Please design the foot that joins a 38.5 kg robot arm to its stand. Heights count from the stand's face, angles from the cable socket.

Below: four M10 on Ø185 at 45°, and two 8 mm pins on Ø185, a round one at 90° and a diamond pin at 270°. Above: the first joint's flange, Ø140 and 7 thick, seats at 57.5. It is held by fourteen M5 × 16 screws with 1 mm washers on Ø126, every 22.5° except 0° and 180°. An M3 locating screw enters radially at 180°, height 61. A loose cover ring, Ø146.2 to Ø148.6, comes down to 64.7 and needs a rim under it.

The cable socket is M20 × 1.5 at height 33, with its seat 72 from the axis and Ø27 wide. Spare wire needs Ø125 by 40 inside, and its connector, 20 by 9, is pulled out through the top.

Loads: 480 N down, 433 N m tipping, 433 N m twisting. Splashed hall. 1,000 a year.

Turned from a solid Ø218 disc, this piece would lose about three quarters of the metal. At 1,000 a year a gravity die pays. A356 is heat-treated to T6 for the M5 threads, then turned all over, drilled and powder coated with threads and seats masked.

The flange is Ø218 by 17 mm. Tipping pulls at most 433 / 0.185 = 2.3 kN on one M10 screw, which is little for it. The body is Ø149 with an 8 mm wall round a Ø133 room, 43.5 high, for the spare wire.

A 14 mm ledge carries the joint. Its blind threads are 9.6 deep for 8 mm of screw, so they don't open into the wire room. The ledge's Ø108 mouth lets the connector out. A Ø140 pilot centres the joint's flange, and its rim ends at 64.5, under the cover ring. A Ø28 spot face gives the round wall a flat seat for the socket.

CAD program (FreeCAD, mm):

```python
"""Base."""

import math
import FreeCAD as App
import Part
from FreeCAD import Vector

SHOULDER_HEIGHT = 163
EDGE = 0.5  # lead-in chamfer
DOWEL_FIT = 0.02  # an m6 dowel's hole is reamed this much under where it stays, and over where it slips in
PITCH = {5: 0.8}
CLEAR = {3: 3.4, 10: 11}
WASHER = {5: (9, 1)}  # captive under the heads of the coupling's hexagon screws: outside, thickness
LOCATOR = 3

NECK = 149  # outside of its output end and of its port
FRONT = 85  # origin to the front edge
BOLT = 5  # thread of the coupling and reducer screws
FLANGE, THICK, CIRCLE, PLACES, BOLT_LENGTH = 140, 7, 126, 16, 16
GAP = 6.5  # behind the flange, for the washer and a standard open-end spanner: 5 thick for M5, else 4
SEAM = 2 * GAP + 0.5  # from the front edge to the next rim

BASE_FLANGE, BASE_THICK, BASE_CIRCLE, BASE_BOLT, BASE_DOWEL = 218, 17, 185, 10, 8
BASE_BORE, BASE_MOUTH, BASE_LEDGE = 133, 108, 10
BASE_RIM = SHOULDER_HEIGHT - FRONT - SEAM
BASE_FLOOR = BASE_RIM - THICK
INLET, INLET_HEIGHT, INLET_FACE, INLET_SPOT = 20, 33, 72, 28  # cable socket, M20 x 1.5
AXIS = Vector(0, 0, 1)


def around(shape, diameter, angles, z=0):
    """Copies of a shape on a circle."""
    placed = shape.translated(Vector(diameter / 2, 0, z))
    return [placed.rotated(Vector(0, 0, 0), AXIS, angle) for angle in angles]


def outline(outside, inside):
    """The closed half section (r, z) of a round piece, from its corners (diameter, z, chamfer), each side in rising z."""
    corners = [*outside, *reversed(inside)]
    spots = [Vector(c[0] / 2, 0, c[1]) for c in corners]
    points = []
    for k, (corner, spot) in enumerate(zip(corners, spots)):
        if len(corner) == 2:
            points.append(spot)
        else:
            for other in (spots[k - 1], spots[(k + 1) % len(spots)]):
                side = other - spot
                points.append(spot + side * (corner[2] / side.Length))
    return points


def revolved(points):
    """A half section revolved about z."""
    return Part.Face(Part.makePolygon([*points, points[0]])).revolve(Vector(0, 0, 0), AXIS, 360)


def tapped(thread, grip):
    """Blind thread for a screw that enters by grip."""
    pitch = PITCH[thread]
    depth = grip + 2 * pitch
    drilled = depth + 2 * pitch
    core = (thread - pitch) / 2
    return revolved([Vector(0, 0, -drilled - core * math.tan(math.radians(20))), Vector(core, 0, -drilled),
                     Vector(core, 0, -depth), Vector(thread / 2, 0, -depth), Vector(thread / 2, 0, 0), Vector(0, 0, 0)])


def coupling_angles():
    """Evenly spaced, less the two places on the barrel's crown."""
    return [k * 360 / PLACES for k in range(PLACES) if k % (PLACES // 2)]


def port_holes():
    outside = NECK / 2 + 0.1
    locator = Part.makeCylinder(CLEAR[LOCATOR] / 2, (NECK - FLANGE) / 2 + 0.3,
                                Vector(-outside, 0, BASE_FLOOR + THICK / 2), Vector(1, 0, 0))
    screw = tapped(BOLT, BOLT_LENGTH - THICK - WASHER[BOLT][1])
    return [*around(screw, CIRCLE, coupling_angles(), BASE_FLOOR), locator]


def base_outline():
    ledge = BASE_FLOOR - BASE_LEDGE
    return outline([(BASE_FLANGE, 0, 1), (BASE_FLANGE, BASE_THICK, 1.5), (NECK, BASE_THICK, 1.5), (NECK, BASE_RIM, EDGE)],
                   [(BASE_BORE, 0, 1), (BASE_BORE, ledge - 4), (BASE_MOUTH, ledge - 4, 1), (BASE_MOUTH, BASE_FLOOR, 1),
                    (FLANGE, BASE_FLOOR), (FLANGE, BASE_RIM, EDGE)])


def inlet_hole():
    inside, outside = BASE_BORE / 2 - 1, NECK / 2 + 1
    hole = Part.makeCylinder(INLET / 2, outside - inside, Vector(inside, 0, INLET_HEIGHT), Vector(1, 0, 0))
    spot = Part.makeCylinder(INLET_SPOT / 2, outside - INLET_FACE, Vector(INLET_FACE, 0, INLET_HEIGHT), Vector(1, 0, 0))
    return hole.fuse(spot)


def base_holes():
    bolt = Part.makeCylinder(CLEAR[BASE_BOLT] / 2, BASE_THICK + 2, Vector(0, 0, -1))
    dowel = Part.makeCylinder((BASE_DOWEL + DOWEL_FIT) / 2, BASE_THICK + 2, Vector(0, 0, -1))
    return [*around(bolt, BASE_CIRCLE, (45, 135, 225, 315)),
            *around(dowel, BASE_CIRCLE, (90, 270)),
            *port_holes(),
            inlet_hole()]


base = revolved(base_outline())
for hole in base_holes():
    base = base.cut(hole)

result = base
Part.show(result)
```
